This is the cylinder of a small pneumatic gripper, working at up to 8 bar, 6,000 a year; it sits on a 32 x 22 mm housing and may be 18 mm high. Measured from the centre of the joint face (x lengthwise, y to the rear, z up), an oval piston 5 mm high, sealed for a 17 x 15 bore, strokes 4.2 mm above a closure that measures 17.44 x 15.44 and stands 2.9 high, M3 x 16 screws go down into the housing at (-8.5, -6.5) and (8.5, 6.5), and 2 mm dowels stand up 2.8 at (-5.5, -8.7) and (5.5, 8.7). The top takes two M4 screws with 6 mm centring sleeves at x ±12.5 and hose-free M3 air connections, the right side takes two M3 fittings 8 across, and the front carries a 4 mm round switch, upright or lying, under a bracket with M2 screws 9 or 15 apart, 4.8 from the switch's axis.

I mill the block from 7075 bar and hard anodise it for the sliding seal, with threads and fitted holes masked.

The bore is blind, so only one end needs a closure. Its depth is 2.9 + 4.2 + 5 = 12.1 mm, and a 16 mm block leaves 3.9 mm above it. The mouth is 0.25 mm wider all round for 3.3 mm. The opening air enters there, so the piston seal never rubs over its holes. Lead-ins of 20 degrees let the seals in.

The ports are 9 mm apart, 1 mm more than a fitting's width, and 1.2 mm feeds run from them to the two ends of the bore. Two crossing grooves, 4.2 wide and 0.8 deep, seat the switch either way. Behind them 2.45 mm of wall is left at the mouth: 0.8 x 7.75 / 2.45 = 2.5 MPa at 8 bar.

The joining screws' holes leave 0.6 mm to the mouth, and 0.36 mm at its lead-in.

CAD program (CadQuery, mm):

```python
"""Cylinder block."""

import math
import cadquery as cq

WIDTH = 32
DEPTH = 22
BLOCK_H = 16
EDGE = 0.3                      # broken edges
RIM = 0.25
PITCH = {2: 0.4, 2.5: 0.45, 3: 0.5, 4: 0.7}
MOUNT_XS = (-12.5, 12.5)
MOUNT_THREAD = 4
MOUNT_THREAD_DEPTH = 8.5        # from the face
SLEEVE_D = 6
SLEEVE_DEPTH = 2.5
SLEEVE_LEAD = 0.2
MOUNT_SINK_D = 4.8              # countersink of the thread, in the seat's floor
JOIN_AT = [(-8.5, -6.5), (8.5, 6.5)]
JOIN_HOLE_D = 3.2
JOIN_SINK_D = 6
JOIN_SINK_DEPTH = 3.3
DOWEL_AT = [(-5.5, -8.7), (5.5, 8.7)]
DOWEL_DRILL = 1.9
DOWEL_SLIP_D = 2.05             # in the block, which lifts off by hand
DOWEL_REAMED = 3.5
DOWEL_DRILLED = 4.2
BORE_L = 17
BORE_W = 15
BORE_DEPTH = 12.1
MOUTH_STEP = 0.25               # the opening air enters a wider mouth, so the piston seal passes its holes without touching
MOUTH_DEPTH = 3.3
BORE_LEAD = 0.6                 # lead-in of the mouth; a second one leads from the mouth into the bore
LEAD_ANGLE = 20
LEAD_SLOPE = math.tan(math.radians(LEAD_ANGLE))
PORT_THREAD = 3
PORT_Y = -5.5
PORT_ZS = (12.4, 3.4)           # closing, opening
PORT_THREAD_DEPTH = 5           # 4 of full thread, for studs to ISO 16030
PORT_DEPTH = 7                  # the upper port meets the closing inlet
FEED_D = 1.2                    # from each port to its end of the cylinder
FEED_ZS = (12, 2.8)
FEED_DEPTH = 11
INLET_AT = [(9.5, -7.5), (-8.5, 6.5)]   # closing, opening
INLET_THREAD = 3
INLET_LEAD = 0.3
INLET_THREAD_DEPTH = 4
INLET_DEPTH = 5.6
RISER_D = 2                     # the opening inlet runs down to a slit in the mouth's wall
RISER_DEPTH = 13.8
SLIT_D = 8
SLIT_H = 1
SLIT_Z = MOUTH_DEPTH - SLIT_H
SLIT_OFFSET = 5.4               # from the centre of the bore's round end
GROOVE_W = 4.2
GROOVE_DEPTH = 0.8              # the bracket's roof springs a little over the switch and holds it
SENSOR_OFFSET = 4.8             # from the line of the bracket's screws
BRACKET_X = 6.4
BRACKET_Z = 3
BRACKET_THREAD = 2
BRACKET_THREAD_DEPTH = 3.4
BRACKET_DRILLED = 4             # to a flat floor, clear of the bore and the feeds
UPRIGHT_PITCH = 9
LYING_PITCH = 15
BRACKET_TAPS = [(BRACKET_X, BRACKET_Z), (BRACKET_X, BRACKET_Z + UPRIGHT_PITCH), (BRACKET_X - LYING_PITCH, BRACKET_Z)]
SMALL_EDGE = 0.15


def tap_drill(thread):
    return round(thread - PITCH[thread], 2)


def drill_depth(thread, depth):
    """A blind thread's core hole runs on by two pitches."""
    return round(depth + 2 * PITCH[thread], 1)


def hole(*steps, lead=0.0, point=False):
    """The room of a stepped hole that goes down from z = 0; each step is (diameter, depth)."""
    outline, top = [(0, 0), (steps[0][0] / 2 + lead, 0)], lead
    for d, depth in steps:
        outline += [(d / 2, -top), (d / 2, -depth)] if top else [(d / 2, -depth)]
        top = depth
    outline.append((0, -top - point * steps[-1][0] / 2 * math.tan(math.radians(20))))
    return cq.Workplane("XZ").polyline(outline).close().revolve(360, (0, 0), (0, 1))


def tapped(thread, depth, *before, lead=SMALL_EDGE):
    return hole(*before, (thread, depth), (tap_drill(thread), drill_depth(thread, depth)), lead=lead, point=True)


def countersink(d):
    return cq.Workplane("XZ").polyline([(0, 0), (d / 2, 0), (0, -d / 2)]).close().revolve(360, (0, 0), (0, 1))


def dowel_hole(reamed):
    return hole((reamed, DOWEL_REAMED), (DOWEL_DRILL, DOWEL_DRILLED), lead=EDGE, point=True)


def oval(inset=0.0, z=0.0):
    """The bore's outline at height z, drawn in by inset all round."""
    return cq.Workplane("XY", origin=(0, 0, z)).slot2D(BORE_L - 2 * inset, BORE_W - 2 * inset)


def slit_centre():
    end = cq.Vector(-(BORE_L - BORE_W) / 2, 0, 0)
    return end + (cq.Vector(*INLET_AT[1], 0) - end).normalized() * SLIT_OFFSET


def place(room, plane, points):
    """Copies of a hole's room, sunk into the plane at the points."""
    return cq.Workplane(plane).pushPoints(points).eachpoint(lambda loc: room.val().moved(loc), True)


top = cq.Plane(origin=(0, 0, BLOCK_H), xDir=(1, 0, 0), normal=(0, 0, 1))
under = cq.Plane(origin=(0, 0, 0), xDir=(1, 0, 0), normal=(0, 0, -1))
front = cq.Plane(origin=(0, -DEPTH / 2, 0), xDir=(1, 0, 0), normal=(0, -1, 0))
right = cq.Plane(origin=(WIDTH / 2, 0, 0), xDir=(0, 1, 0), normal=(1, 0, 0))

block = (
    cq.Workplane("XY")
    .box(WIDTH, DEPTH, BLOCK_H, centered=(True, True, False))
    .edges("|Z").chamfer(EDGE)
    .faces("|Z").edges().chamfer(RIM)
)

# blind oval bore, its wider mouth, and a lead-in to each
block = (
    block
    .cut(oval().extrude(BORE_DEPTH))
    .cut(oval(-MOUTH_STEP).extrude(MOUTH_DEPTH))
    .cut(oval(-MOUTH_STEP, MOUTH_DEPTH).extrude(2 * MOUTH_STEP / LEAD_SLOPE, taper=LEAD_ANGLE))
    .cut(oval(-MOUTH_STEP - BORE_LEAD * LEAD_SLOPE).extrude(2 * BORE_LEAD, taper=LEAD_ANGLE))
    .cut(place(dowel_hole(DOWEL_SLIP_D), under, [(x, -y) for x, y in DOWEL_AT]))
)

# mounting face
mounts = [(x, 0) for x in MOUNT_XS]
mount_hole = tapped(MOUNT_THREAD, MOUNT_THREAD_DEPTH, (SLEEVE_D, SLEEVE_DEPTH), lead=SLEEVE_LEAD)
join_hole = hole((JOIN_SINK_D, JOIN_SINK_DEPTH), (JOIN_HOLE_D, BLOCK_H), lead=EDGE)
inlet = hole((INLET_THREAD, INLET_THREAD_DEPTH), (tap_drill(INLET_THREAD), INLET_DEPTH), lead=INLET_LEAD, point=True)
block = (
    block
    .cut(place(mount_hole, top, mounts))
    .cut(place(countersink(MOUNT_SINK_D).translate((0, 0, -SLEEVE_DEPTH)), top, mounts))
    .cut(place(join_hole, top, JOIN_AT))
    .cut(place(inlet, top, INLET_AT))
    .cut(place(hole((RISER_D, RISER_DEPTH), point=True), top, [INLET_AT[1]]))
)
slit = slit_centre()
block = block.cut(cq.Workplane("XY", origin=(slit.x, slit.y, SLIT_Z)).circle(SLIT_D / 2).extrude(SLIT_H))

# side ports, M3
port = hole((PORT_THREAD, PORT_THREAD_DEPTH), (tap_drill(PORT_THREAD), PORT_DEPTH), lead=SMALL_EDGE)
block = (
    block
    .cut(place(port, right, [(PORT_Y, z) for z in PORT_ZS]))
    .cut(place(hole((FEED_D, FEED_DEPTH), point=True), right, [(PORT_Y, z) for z in FEED_ZS]))
)

# sensor grooves and the bracket's threads
lying = cq.Workplane(front).center(0, BRACKET_Z + SENSOR_OFFSET).rect(WIDTH, GROOVE_W).extrude(-GROOVE_DEPTH)
upright = cq.Workplane(front).center(BRACKET_X - SENSOR_OFFSET, BLOCK_H / 2).rect(GROOVE_W, BLOCK_H).extrude(-GROOVE_DEPTH)
bracket_tap = hole((BRACKET_THREAD, BRACKET_THREAD_DEPTH), (tap_drill(BRACKET_THREAD), BRACKET_DRILLED), lead=SMALL_EDGE)
block = block.cut(lying).cut(upright).cut(place(bracket_tap, front, BRACKET_TAPS))

result = block
```
